A drone's parachute bay needs a removable roof from x = 746 to 994 mm (x aft from the nose tip, z up from the propeller axis), flush with a pod 85, 86, 82 and 68 mm in half width and 86, 83, 80 and 76 mm high at x = 750, 830, 910 and 990. It frames a 202 × 120 mm lid centred at x = 855, carries its 4 mm hinge pin at x = 967, z = 76, and stops the lid's two heels, which reach 16 mm behind the pin, at 110° against 1.7 N·m; a nylon tether from the lid to the parachute's tub comes taut 15° earlier and takes the lid's swing. A 12 mm launch bar crosses at x = 770, z = 9; an M10 filler valve sits right at x = 778, z = 34; four M3 cowl screws arrive through the firewall (front face x = 985) at y ±50, z 36 and y ±54, z 12. The front edge lies over a frame that ends at x = 749. Six 2.9 mm tapping screws, at x = 812, 860 and 908, z 40 on each side, go into the parachute's tub, which is screwed to the belly; two more, at x = 989.5, y ±18, go into the firewall's top edge. A torsion spring round the hinge pin, of 1.4 mm wire with a mean diameter of 7.5 mm and 16 mm legs, lifts the lid and needs a seat behind the pin. Forty a year.

The roof is a curved shell with a hinge, a stop and several mounts, and only 40 are needed, so I sinter it in PA12 as one piece. The wall is 2 mm. A rib 4 mm deep stiffens the front edge, and the lid has a 0.5 mm gap, or 0.3 mm beside its hinge.

The hinge pin sits in 9 mm knuckles on cheeks. A 5 mm thick bar joins the cheeks and meets the heels about 13 mm from the pin, so 1.7 N·m becomes 130 N, or 65 N a heel. Each acts some 7 mm from its cheek: 65 × 7 / 23 mm³ ≈ 20 MPa, which sintered nylon carries.

The launch bar passes through 12.5 mm holes in 17 mm bosses, so it also pins the deck. The filler has a thick flat seat. Blocks at the rear hold melted-in inserts for the four cowl screws. Plain 3.4 mm holes along the sides and at the rear edge take the screws that hold the deck down.

CAD program (CadQuery, mm):

```python
"""Aft deck."""

import math
import cadquery as cq

SEAM = 0.3  # between two shells
PLY_FRAME = 6
PLY_THICK = 9
CLEAR = {2: 2.4, 2.2: 2.6, 2.9: 3.4, 3: 3.4, 4: 4.5, 5: 5.5, 6: 6.6}  # screw: its clearance hole
INSERT_LENGTH = 6
POD_ROWS = [  # x, half width at the chine, height of the back, depth of the keel
    (0, 0, 0, 0), (16, 15, 21, 11), (50, 27, 42, 20), (120, 45, 71, 38), (200, 62, 91, 49), (300, 73, 101, 53), (400, 78, 101, 56), (480, 80, 99, 58),
    (620, 83, 93, 62), (750, 85, 86, 66), (830, 86, 83, 69), (910, 82, 80, 66), (990, 68, 76, 56), (1045, 50, 66, 45), (1095, 27, 52, 31)]
UPPER_CHINE = (0.94, 0.55)  # shares of the half width and of the height
BACK_FLAT = 0.5
POD_WALL = 2
CENTRE_END = 746
DECK_END = 994
DECK_RIB = (4, 4)  # behind the aft frame: length, depth
AFT_FRAME_X = CENTRE_END - PLY_FRAME / 2
FIREWALL_X = DECK_END - PLY_THICK
DECK_SCREWS = (989.5, 18)
LID_X, LID_WIDTH, LID_CORNER, LID_GAP = (754, 956), 120, 10, 0.5
LID_PIN, LID_OPEN = (4, 60), 110
LID_HINGE = (967, 0, 76)
LID_KNUCKLES, DECK_KNUCKLES, KNUCKLE = (10, 23), (23.3, 30), 9
LID_ARM, LID_HEEL, LID_STOP = (62, 6), (16, 3), (10.5, 5)  # reach and depth ahead of and behind the pin; where the stop bar begins, its thickness
LID_SPRING = (1.4, 7.5, 19.4, 16)
TUB_SCREWS = [(x, 40) for x in (812, 860, 908)]
LAUNCH_BAR = 12
LAUNCH_AT = (770, 9)
LAUNCH_FACE = 85.5
FILLER_AT = (778, 34)
COWL_SCREWS = [(50, 36), (54, 12)]  # y, z on each side

AFT = cq.Vector(1, 0, 0)
RIGHT = cq.Vector(0, 1, 0)
UP = cq.Vector(0, 0, 1)


def smooth(rows, x):
    """The row at x, on curves that pass through the given rows and never overshoot them."""
    steps = [b[0] - a[0] for a, b in zip(rows, rows[1:])]
    rates = [[(v - u) / h for u, v in zip(a, b)][1:] for a, b, h in zip(rows, rows[1:], steps)]
    slopes = [rates[0], *([2 * p * q / (p + q) if p * q > 0 else 0 for p, q in zip(a, b)] for a, b in zip(rates, rates[1:])), rates[-1]]
    k = max(0, min(sum(row[0] <= x for row in rows) - 1, len(steps) - 1))
    h = steps[k]
    t = (x - rows[k][0]) / h
    return [(1 + 2 * t) * (1 - t) ** 2 * a + t * (1 - t) ** 2 * h * p + t * t * (3 - 2 * t) * b + t * t * (t - 1) * h * q
            for a, b, p, q in zip(rows[k][1:], rows[k + 1][1:], slopes[k], slopes[k + 1])]


def outline(corners, x):
    """A closed wire at x through corners (y, z); a third number rounds that corner, from so far along each side."""
    points, runs, edges = [cq.Vector(x, *c[:2]) for c in corners], [], []
    for k, corner in enumerate(corners):
        run = [points[k]]
        if len(corner) > 2:
            a, b = (points[k - 1] - points[k]).normalized(), (points[(k + 1) % len(points)] - points[k]).normalized()
            half = a.getAngle(b) / 2
            run = [points[k] + way * corner[2] for way in (a, (a + b).normalized() * ((1 - math.sin(half)) / math.cos(half)), b)]
        runs.append(run)
    for run, after in zip(runs, runs[1:] + runs[:1]):
        if len(run) > 1:
            edges.append(cq.Edge.makeThreePointArc(*run))
        edges.append(cq.Edge.makeLine(run[-1], after[0]))
    return cq.Wire.assembleEdges(edges)


def symmetric(corners):
    return [*corners, *[(-c[0], *c[1:]) for c in reversed(corners)]]


def block(xs, ys, zs):
    """A box between these limits."""
    size = [abs(b - a) for a, b in (xs, ys, zs)]
    return cq.Workplane("XY").box(*size, centered=False).translate((min(xs), min(ys), min(zs)))


def boss(d, zs, place):
    """A cylinder between these limits along the z of the place."""
    return cq.Workplane(place).workplane(offset=zs[0]).circle(d / 2).extrude(zs[1] - zs[0])


def wide(size, middle=0.0):
    return (middle - size / 2, middle + size / 2)


def facing(point, way):
    """The place at point whose z points that way."""
    return cq.Plane(origin=point, normal=way)


def both(tool):
    """The tool and its mirror image on the left."""
    return tool.mirror("XZ", union=True)


def pod_size(x, wall=0.0):
    """Half width and height of the back at x, so far inside the outer face."""
    rows = [(math.sqrt(row[0]), *row[1:]) for row in POD_ROWS]
    turns = [math.radians(a) for a in range(-80, 81, 10)] if wall else [0]
    near = [(smooth(rows, math.sqrt(max(x + wall * math.sin(a), 0))), wall * math.cos(a)) for a in turns]
    return [min(row[k] - depth for row, depth in near) for k in (0, 1)]


def back_outline(x, wall=0.0):
    w, h = pod_size(x, wall)
    corners = [(w, 0), (UPPER_CHINE[0] * w, UPPER_CHINE[1] * h, 0.06 * w), (BACK_FLAT * w, h, 0.45 * w)]
    return outline(symmetric(corners), x)


def pod_body(start, end, wall=0.0):
    """The back from start to end; with wall, the room inside."""
    a, b = math.sqrt(start), math.sqrt(end)
    count = max(round((b - a) * 2), 8)
    stations = [(a + (b - a) * k / count) ** 2 for k in range(-2, count + 4)]
    loft = cq.Solid.makeLoft([back_outline(x, wall) for x in stations])
    return cq.Workplane(obj=loft).intersect(block((start, end), (-200, 200), (-200, 200)))


def on_pod(at, way, wall=0.0):
    """The place where a line from at, inside the pod, leaves it that way; z is square to the shell."""
    def hit(start):
        section = cq.Face.makeFromWires(back_outline(start.x, wall))
        inside = cq.Edge.makeLine(start, start + way * 200).intersect(section)
        return start + way * sum(edge.Length() for edge in inside.Edges())
    start, side = cq.Vector(*at), way.cross(AFT)
    normal = (hit(start + AFT) - hit(start - AFT)).cross(hit(start + side) - hit(start - side)).normalized()
    return facing(hit(start), normal * math.copysign(1, normal.dot(way)))


TUB_SCREW_AT = [on_pod((x, 0, z), RIGHT) for x, z in TUB_SCREWS]
DECK_SCREW_AT = on_pod((*DECK_SCREWS, 1), UP)
LAUNCH_LUG_AT = facing((LAUNCH_AT[0], LAUNCH_FACE, LAUNCH_AT[1]), RIGHT)
FILLER = facing((FILLER_AT[0], LAUNCH_FACE - 2, FILLER_AT[1]), RIGHT)
LID_AXIS = facing(LID_HINGE, RIGHT)
SPRING_LEG_Z = LID_HINGE[2] - LID_SPRING[1] / 2


def trim_rim(shell):
    """Leaves half a seam at the parting plane of a shell that lies above it."""
    return shell.cut(block((-10, 1200), (-200, 1000), (-5, SEAM / 2)))


def lid_plan(gap):
    """The lid with its tongue, which reaches back to the hinge."""
    lid = (
        cq.Workplane("XY", origin=(sum(LID_X) / 2, 0, 20))
        .rect(LID_X[1] - LID_X[0] + 2 * gap, LID_WIDTH + 2 * gap)
        .extrude(90)
        .edges("|Z")
        .fillet(LID_CORNER + gap)
    )
    tongue = (
        cq.Workplane("XY", origin=(LID_X[1], 0, 20))
        .rect(2 * (LID_HINGE[0] - KNUCKLE / 2 - 1 - LID_X[1]), 2 * DECK_KNUCKLES[0])
        .extrude(90)
    )
    return lid.union(tongue)


def heel_face(x, beyond=0.0):
    """A point (x, z) from the hinge on the underside of the lid's heel."""
    return x, (LID_ARM[1] - LID_HEEL[1]) * x / LID_HEEL[0] - LID_ARM[1] - beyond


(x, _, z), (length, depth), start = LID_HINGE, DECK_RIB, AFT_FRAME_X + PLY_FRAME + SEAM
rib = trim_rim(pod_body(start, start + length, POD_WALL / 2)).cut(pod_body(start - 2, start + length + 2, POD_WALL + depth))

(stop, thick), heel = LID_STOP, LID_HEEL[0]
deck = trim_rim(pod_body(CENTRE_END, DECK_END)).cut(pod_body(CENTRE_END - 2, DECK_END + 2, POD_WALL))
deck = deck.union(rib).cut(lid_plan(LID_GAP))
deck = deck.cut(block((x - KNUCKLE, x + KNUCKLE / 2 + 1), wide(2 * DECK_KNUCKLES[0]), (z - 8, z + 8)))  # room for the lid's knuckles and the spring
deck = deck.cut(both(block((x, x + heel + 1), (LID_KNUCKLES[0] - SEAM, DECK_KNUCKLES[0]), (z - 8, z + 8))))  # slots for its heels
deck = deck.union(both(boss(KNUCKLE, DECK_KNUCKLES, LID_AXIS)))

# cheeks, and the bar on which the heels stop
cheek = (
    cq.Workplane("XZ", origin=(x, DECK_KNUCKLES[1], z))
    .polyline([(heel, -3.5), (-10, -3), (-13, -7), (-13, -14), (-7, -16)])
    .close()
    .extrude(DECK_KNUCKLES[1] - DECK_KNUCKLES[0])
)
bar = (
    cq.Workplane("XZ")
    .polyline([heel_face(stop), heel_face(heel), heel_face(heel, thick), heel_face(stop, thick)])
    .close()
    .extrude(DECK_KNUCKLES[0] + 1, both=True)
    .rotate((0, 0, 0), (0, 1, 0), LID_OPEN)
    .translate(LID_HINGE)
)
deck = deck.union(both(cheek)).union(bar)
deck = deck.union(block((x + KNUCKLE / 2 + 1, x + LID_SPRING[3] + 1.5), (SEAM - LID_KNUCKLES[0], 0), (SPRING_LEG_Z + LID_SPRING[0] / 2, z)))  # the spring's seat
deck = deck.cut(boss(LID_PIN[0] + 0.1, (-60, 60), LID_AXIS))

deck = deck.union(both(boss(17, (-6, -0.2), LAUNCH_LUG_AT)))
deck = deck.cut(both(boss(LAUNCH_BAR + 0.5, (-12, 1), LAUNCH_LUG_AT)))
deck = deck.union(boss(16, (-6, 0), FILLER)).cut(boss(10.2, (-8, 1), FILLER))

for y, high in COWL_SCREWS:  # bosses for the screws through the firewall
    wall = on_pod((FIREWALL_X, 0, high + 4), RIGHT, POD_WALL / 2).origin.y
    lug = (
        cq.Workplane("XY", origin=(FIREWALL_X, 0, high - 4))
        .polyline([(0, y - 4), (-10, y - 4), (-10, wall + 2.2), (0, wall)])
        .close()
        .extrude(8)
    )
    deck = deck.union(both(lug))
for y, high in COWL_SCREWS:
    deck = deck.cut(both(boss(4, (-INSERT_LENGTH - 2, 0), facing((FIREWALL_X, y, high), AFT))))
for place in [*TUB_SCREW_AT, DECK_SCREW_AT]:
    deck = deck.cut(both(boss(CLEAR[2.9], (-4, 1), place)))

result = deck
```
